In a microplate mixer this piece circles at a radius of 1.75 mm without turning, at up to 3,500 rpm, and carries the head. It rides on four crank pins through bearings 15 mm across and 5 wide: one at its centre and three at (±26,25) and (0,−36), matching a plate below. A round neck, 27 mm across, stands on top with a 12.94 mm spigot, 0.7 mm long, in the centre and M3 screws at (±7.5,±7.5). A hand can press down with 100 N as far as 60 mm in front of the centre (toward −y), and every gram here must be balanced by a counterweight.

Moving mass counts, so the carrier is aluminium: about 51 g at 6 mm thick, where steel would be about 150 g and ask for a much larger counterweight. The outline is the triangle of the outer bearings, grown to leave 3 mm of metal round each seat.

It is laser cut, then all four seats are bored in one set-up, because unequal centres would make the cranks fight. The bearings enter from below against 1 mm shoulders, so a push from above goes through metal into the rings. A push 60 mm out, beyond the front bearing, also lifts the two rear seats, by about 20 N each (100 × 24 / 61 / 2). The shoulders can't hold that, so the rings are bonded in with retaining compound, for which the seats are bored 0.02 mm over size. The 13 mm hole through the middle shoulder also centres the neck's spigot, at no extra cost in height.

The neck's threads go straight into the plate. They leave 1.6 mm of wall to the middle seat. The hole pattern is symmetric, so the blank keeps its places when turned over for boring.

The part in OpenSCAD (millimetres):

```openscad
// Carrier. The bearings go in from below; once the clips above the bearings are off the three outer pins, it lifts from the pins.

$fn = 96;

PLATE_T = 6;
IDLERS = [[-26, 25], [26, 25], [0, -36]];
RACE = 15;
RACE_W = 5;
SHOULDER_HOLE = 13;
BOND = 0.02;
NECK_HOLES = [for (x = [-7.5, 7.5], y = [-7.5, 7.5]) [x, y]];
eps = 0.01;

module carrier_outline() {
    offset(r = RACE / 2 + 3)
        polygon(IDLERS);
}

module carrier() {
    difference() {
        linear_extrude(PLATE_T)
            carrier_outline();

        for (p = concat([[0, 0]], IDLERS))
            translate([p[0], p[1], -eps]) {
                cylinder(d = SHOULDER_HOLE, h = PLATE_T + 2 * eps);
                cylinder(d = RACE + BOND, h = RACE_W + eps);
            }

        for (p = NECK_HOLES)
            translate([p[0], p[1], -eps])
                cylinder(r = 1.5, h = PLATE_T + 2 * eps);
    }
}

carrier();
```
